At each bow of a 140 kg workboat a short upright carries a U-shaped grab handle, used for lifting and for lines. It joins the ends of two aluminium channel rails that are 60 mm high and stand 60 mm apart. Heights count from the rails' underside. The handle's two 14 mm threaded legs run fore and aft at 32 and 80 mm, through 22 mm welded sleeves 50 mm long, and its grip stands 150 mm ahead of the post. Allow 600 N on it, up or down. A sheet cover lies against the post's aft face, under the upper leg's nut. The float's back passes 6 mm below the rails. Salt water reaches everything, and 50 are needed a year.

The upright has to fill the 60 mm between the rails and give the handle's sleeves a 50 mm grip. A 60 × 50 × 3 box tube in 6061-T6 does both without folding or machining, and welds to the rails. It overlaps them by half its depth, 25 mm, so each rail's end can be welded to its side.

The post is 97 mm long and starts 3 mm above the rails' underside, which leaves 9 mm over the float. Two 22 mm holes pass through both walls, 48 mm apart, with 9 mm of metal above the upper one.

At 600 N the handle's legs push and pull with 600 × 150 / 48 = 1.9 kN. The sleeves carry this to both walls, so the 3 mm wall isn't crushed under the nuts. The flat aft face gives the cover its seat.

The model, in CadQuery:

```python
"""Bow post. X points forward, Z up from the post's lower end, which lies 3 mm above the rails' underside.
BOW_POST_Z and BOW_HANDLE_Z count from a level 645 mm below that underside."""

import cadquery as cq

TUBE_WALL = 3
TUBE_R = 4
BOW_POST_Z = (648, 745)
LEG = (50, 60)
HANDLE_PITCH = 48
BOW_HANDLE_Z = 701
HANDLE_SLEEVE = (22, 3.5)  # diameter, wall: keeps the nuts from crushing the tubes
SIDES = (-1, 1)  # here the lower and the upper hole


def box_section(w, h, length, wall=TUBE_WALL, radius=TUBE_R):
    outer = cq.Workplane("XY").rect(w, h).extrude(length).edges("|Z").fillet(radius)
    inner = (
        cq.Workplane("XY")
        .rect(w - 2 * wall, h - 2 * wall)
        .extrude(length)
        .edges("|Z")
        .fillet(radius - wall)
    )
    return outer.cut(inner)


BOW_POST_H = BOW_POST_Z[1] - BOW_POST_Z[0]
BOW_POST_HOLES = [(0, BOW_HANDLE_Z - BOW_POST_Z[0] + s * HANDLE_PITCH / 2) for s in SIDES]

drilled = (
    cq.Workplane("YZ")
    .pushPoints(BOW_POST_HOLES)
    .circle(HANDLE_SLEEVE[0] / 2)
    .extrude(LEG[0], both=True)
)

result = box_section(*LEG, BOW_POST_H).cut(drilled)
```
